This is the end stop under the lifting arm of a slide loader.

- Datum: centreline of the column's rear face, at the height of the underside of the arm's lug in its lowest working position. y rearward, z up.
- Column: slot 8.2 wide for M5 slot nuts. A thin lead lies on the slot's floor; stay shallower than 10.
- Lug: flat underside over x -5 to 37, y 2 to 16.
- Glued rubber buffer 10 across and 3 high, under the lug. It should be met about 2 below z 0.
- Load: 180 N downward, from the stalled lift drive and the arm's weight.
- The stop's height must be adjustable at assembly.
- Clean, dry room. Annual need: 25.

A block clamped in the slot can be set to height, where a drilled and pinned stop could not. I mill it from 6061, 20 x 14 x 16 mm. The 14 mm depth just carries the 10 mm buffer, centred 8.5 mm from the column.

An M5 screw with about 3 kN of clamp holds 3000 x 0.15 = 450 N by friction, against 180 N. The load also tips the block: 180 x 8.5 = 1530 N mm over the 8 mm from screw to lower edge adds 190 N to the screw, which is small beside its clamp.

A tongue 8 mm wide and 1.5 mm high lies in the slot and stops the block from turning on its single screw. The screw's head is sunk 5.5 mm, so it stays inside the block's outline. Its counterbore leaves 3.4 mm of metal under the buffer's face.

CAD program (build123d, mm):

```python
"""Lower stop. Its origin is on the column's rear face at the screw's height, 13 below the brief's datum as set; y rearward, z up."""

from build123d import *

RIGHT, REAR, UP = Vector(1, 0, 0), Vector(0, 1, 0), Vector(0, 0, 1)
CUT = Mode.SUBTRACT


def mid(width, centre=0):
    return centre - width / 2, centre + width / 2


def toward(point, way, x_way=None):
    """A place whose z points this way."""
    return Plane(point, x_dir=x_way or (REAR if abs(way.X) > 0.5 else RIGHT), z_dir=way).location


CLEAR = {2: 2.4, 2.5: 2.9, 3: 3.4, 4: 4.5, 5: 5.5, 6: 6.6, 8: 9}
COUNTERBORE = {2: 4.3, 2.5: 5, 3: 6, 4: 7.5, 5: 9.2, 8: 14}
SLOT_W = 8.2
LOWER_STOP = (20, 14, 16)


def across(axis, level):
    """The sketch plane across an axis: its points are (y, z), (x, z) or (x, y)."""
    return {"x": Plane.YZ.offset(level), "y": Plane.XZ.offset(-level), "z": Plane.XY.offset(level)}[axis]


def pull(sketch, axis, span, mode):
    extrude(sketch.sketch, span[1] - span[0], dir={"x": RIGHT, "y": REAR, "z": UP}[axis], mode=mode)


def outline(corners):
    """A face through corners (u, v) or (u, v, radius)."""
    with BuildSketch() as sketch:
        Polygon(*[c[:2] for c in corners], align=None)
        for u, v, *radius in corners:
            if radius and radius[0]:
                fillet(sketch.vertices().sort_by_distance((u, v, 0))[0], radius[0])
    return sketch.sketch


def prism(axis, span, corners, mode=Mode.ADD):
    shape = outline(corners)
    with BuildSketch(across(axis, span[0])) as sketch:
        add(shape)
    pull(sketch, axis, span, mode)


def block(xs, ys, zs, r=0, axis="z", mode=Mode.ADD):
    """A rectangle, its corners rounded by r, extruded along the axis."""
    span, (u0, u1), (v0, v1) = {"x": (xs, ys, zs), "y": (ys, xs, zs), "z": (zs, xs, ys)}[axis]
    prism(axis, span, [(u0, v0, r), (u1, v0, r), (u1, v1, r), (u0, v1, r)], mode)


def drill(points, way, d, depth):
    """Holes into the face that looks this way."""
    with Locations(*[toward(p, way) for p in points]):
        Cylinder(d / 2, depth, align=(Align.CENTER, Align.CENTER, Align.MAX), mode=CUT)


def counterbore(points, way, size, depth, head):
    drill(points, way, CLEAR[size], depth)
    drill(points, way, COUNTERBORE[size], head)


width, depth, height = LOWER_STOP
with BuildPart() as part:
    block(mid(width), (0, depth), mid(height))
    block(mid(SLOT_W - 0.2), (-1.5, 0), mid(height))  # its tongue lies in the column's slot
    counterbore([REAR * depth], REAR, 5, depth + 1.5, 5.5)

result = part.part
```
